The electronics on the back of a robot hand need a lid that comes off for service and survives the hand being laid on its back (0.8 kg, with knocks).

Origin: wrist centre, x across, y to the back, z to the fingers. The lid stands on a shell deck at y = 15.3, 84 mm wide, from z = 49.5 upward. Toward the wrist the shell's edge climbs through y = 18.6 at z = 37 and on toward y = 45 at z = 17.

Underneath, a board 66 mm wide has its top at y = 21.1 from z = 56 to 103; leave 5 mm free over it. Cables loop out to z = 111 at y = 19.5. Stay within y = 40 and z = 125.

Screws come from below through 2.7 mm holes at (x,z) (±36.6,52) and (±37.4,101.5), leaning 10° toward the fingers. We build 500 hands a year.

This is a thin arched lid with four screw points, so it is injection moulded in PC-ABS with 1.5 mm walls.

The screws lean 10°, and I let the whole lid lean with them. The mould then opens along the screws' direction: bosses and overhanging finger end all draw in one line, without slides. The four bosses grow from 4.8 to about 5.1 mm, and their holes taper from 1.85 to 1.6 mm for thread-forming screws.

The plan is 82.6 mm wide, just inside the deck. At the deck its finger end lies near z = 115, which encloses the cable loops at 111. The lower edge follows the shell's deck and its rise toward the wrist.

The roof is arched, up to y = 32.9 in the middle at z = 55 and 34.8 at z = 80, which stiffens it and keeps more than 5 mm over the board's corners. A bevel leaning 58° runs round the wrist end, so that the lid has only a low upright step there, about 2 mm high in the middle.

The part in FreeCAD (millimetres):

```python
"""Back cover."""

import math
import FreeCAD as App
import Part
from FreeCAD import Vector

WALL = 1.5
HUMP_SEAM = [(45, 17), (18.6, 37, 14), (15.3, 49.5, 6), (15.3, 150)]
DECK_Y = HUMP_SEAM[-1][0]
HUMP_ROWS = [(27, 19.5, 24, 27.4, 28.8), (35, 21.5, 25, 28.7, 30.4), (55, 26, 26, 31, 33.8), (80, 30, 26.5, 32.3, 35.8), (120, 32.5, 26.5, 32.6, 36.4)]
HUMP_PLAN = [(-39.5, 28.5, 15), (39.5, 28.5, 15), (41.3, 62, 200), (41.3, 113.6, 6), (0, 115, 900), (-41.3, 113.6, 9), (-41.3, 62, 200)]
HUMP_BEVEL, BEVEL_Y, BEVEL_LEAN = [(-35, 36, 22), (0, 29, 85), (35, 36, 22), (52, 160), (-52, 160)], 27.3, 58
HUMP_LEAN = 10  # the white cover overhangs toward the fingers; it draws from its mould that way, and its screws lean with it
HUMP_SCREWS = [(-36.6, 52), (36.6, 52), (-37.4, 101.5), (37.4, 101.5)]


def turned(point, about, degrees):
    c, s, a, b = math.cos(math.radians(degrees)), math.sin(math.radians(degrees)), point[0] - about[0], point[1] - about[1]
    return about[0] + a * c - b * s, about[1] + a * s + b * c


def heading(a, b):
    return math.degrees(math.atan2(b[1] - a[1], b[0] - a[0]))


def step(point, degrees, length):
    return turned((point[0] + length, point[1]), point, degrees)


def corners(points):
    """Each corner of an outline, anticlockwise: place, radius, the heading into it and the turn that it makes."""
    if sum(a[0] * b[1] - b[0] * a[1] for a, b in zip(points, [*points[1:], points[0]])) < 0:
        points = points[::-1]
    for a, p, b in zip([points[-1], *points[:-1]], points, [*points[1:], points[0]]):
        yield p[:2], (p[2] if len(p) > 2 else 0), heading(a, p), (heading(p, b) - heading(a, p) + 180) % 360 - 180


def inset(points, by):
    """The outline moved inward."""
    return [(*step(p, way + turn / 2 + 90, by / math.cos(math.radians(turn / 2))), r and max(r - math.copysign(1, turn) * by, 0.3))
            for p, r, way, turn in corners(points)]


def joined(runs, plane):
    """A wire from corners (one point) and arcs (three points), with straight lines between them."""
    runs, edges = [[plane(*p) for p in run] for run in runs], []
    for run, after in zip(runs, [*runs[1:], runs[0]]):
        if len(run) == 3:
            edges.append(Part.Arc(*run).toShape())
        if (run[-1] - after[0]).Length > 1e-6:
            edges.append(Part.LineSegment(run[-1], after[0]).toShape())
    return Part.Wire(edges)


def sketch(points, plane):
    """A polygon; a third number rounds that corner."""
    runs = []
    for p, r, way, turn in corners(points):
        half = math.radians(abs(turn) / 2)
        crown = step(p, way + turn / 2 + math.copysign(90, turn), r / math.cos(half) - r)
        runs.append([step(p, way, -r * math.tan(half)), crown, step(p, way + turn, r * math.tan(half))] if r else [p])
    return joined(runs, plane)


def side(x=0):
    """Sketch plane in y and z."""
    return lambda y, z: Vector(x, y, z)


def front(y=0):
    """Sketch plane in x and z."""
    return lambda x, z: Vector(x, y, z)


def level(z=0):
    """Sketch plane in x and y."""
    return lambda x, y: Vector(x, y, z)


X = Vector(1, 0, 0)


def rod(d, start, way, length, end_d):
    return Part.makeCone(d / 2, end_d / 2, length, start, way)


def slab(points, half=70):
    """A side outline, drawn out to both sides."""
    return Part.Face(sketch(points, side(-half))).extrude(X * (2 * half))


def drafted(points, y0, y1, degrees=1, lean=0):
    """A front outline at y0 that narrows toward y1, and may lean upward."""
    rise = (y1 - y0) * math.tan(math.radians(lean))
    far = [(x, z + rise, r) for x, z, r in inset(points, abs(y1 - y0) * math.tan(math.radians(degrees)))]
    return Part.makeLoft([sketch(inset(points, 0), front(y0)), sketch(far, front(y1))], True, True)


def even(rows, count):
    """Rows at even steps, on curves that pass through the given ones and never overshoot them."""
    spans = [math.hypot(b[0] - a[0], max(abs(v - u) for u, v in zip(a[1:], b[1:]))) for a, b in zip(rows, rows[1:])]
    rates = [[(v - u) / h for u, v in zip(a, b)] for a, b, h in zip(rows, rows[1:], spans)]
    slopes = [rates[0], *([2 * p * q / (p + q) if p * q > 0 else 0 for p, q in zip(a, b)] for a, b in zip(rates, rates[1:])), rates[-1]]
    for i in range(count):
        s, k = i * sum(spans) / (count - 1), 0
        while k < len(spans) - 1 and s > spans[k]:
            s, k = s - spans[k], k + 1
        t, h = s / spans[k], spans[k]
        yield [(1 + 2 * t) * (1 - t) ** 2 * a + t * (1 - t) ** 2 * h * p + t * t * (3 - 2 * t) * b + t * t * (t - 1) * h * q
               for a, b, p, q in zip(rows[k], rows[k + 1], slopes[k], slopes[k + 1])]


def lofted(section, rows, count=16):
    """A smooth solid through the section of each row."""
    return Part.makeLoft([section(*row) for row in even(rows, count)], True, False, False, 8)


def moulding(body, room, trim):
    return body.common(trim).cut(room)


def crowned(a, apex, b, reach):
    """The corner apex between a and b, rounded over reach to each side."""
    turn = abs((heading(apex, b) - heading(a, apex) + 180) % 360 - 180)
    return (*apex, reach / math.tan(math.radians(turn / 2)))


def hump_side():
    return slab([*HUMP_SEAM, (70, 150), (70, 17)])


HUMP_PULL = Vector(0, *step((0, 0), HUMP_LEAN, 1))
HUMP_SEATS = [Vector(x, DECK_Y - WALL - 0.4, z - 0.2) for x, z in HUMP_SCREWS]


def back_cover_parts():
    def envelope(wall):
        def section(z, half, y_side, y_crease, y_mid):
            fall = (y_crease - y_side) / (40 - half)
            a, b = (half, y_crease, 3), (-half, y_crease, 3)
            return sketch(inset([(-46, 5), (46, 5), (46, y_side - 6 * fall), a, crowned(a, (0, y_mid), b, 17), b, (-46, y_side - 6 * fall)], wall), level(z))

        form = lofted(section, HUMP_ROWS, 12)
        form = form.common(drafted(inset(HUMP_PLAN, wall), 13, 40, 2.5, HUMP_LEAN))
        lean = math.radians(BEVEL_LEAN)
        return form.common(drafted(inset(HUMP_BEVEL, wall / math.cos(lean) - (BEVEL_Y - 12) * math.tan(lean)), 12, 37, BEVEL_LEAN))

    room = envelope(WALL)
    for seat in HUMP_SEATS:
        boss = rod(4.8, seat, HUMP_PULL, 24, 5.4)
        if seat.x < 0:
            boss.rotate(seat, HUMP_PULL, 180)  # the seam of the cone lies toward the side wall
        room = room.cut(boss)
        room = room.fuse(rod(1.85, seat + HUMP_PULL * 0.5, HUMP_PULL, 11, 1.6))
    return envelope(0), room, hump_side()


result = moulding(*back_cover_parts())
Part.show(result)
```
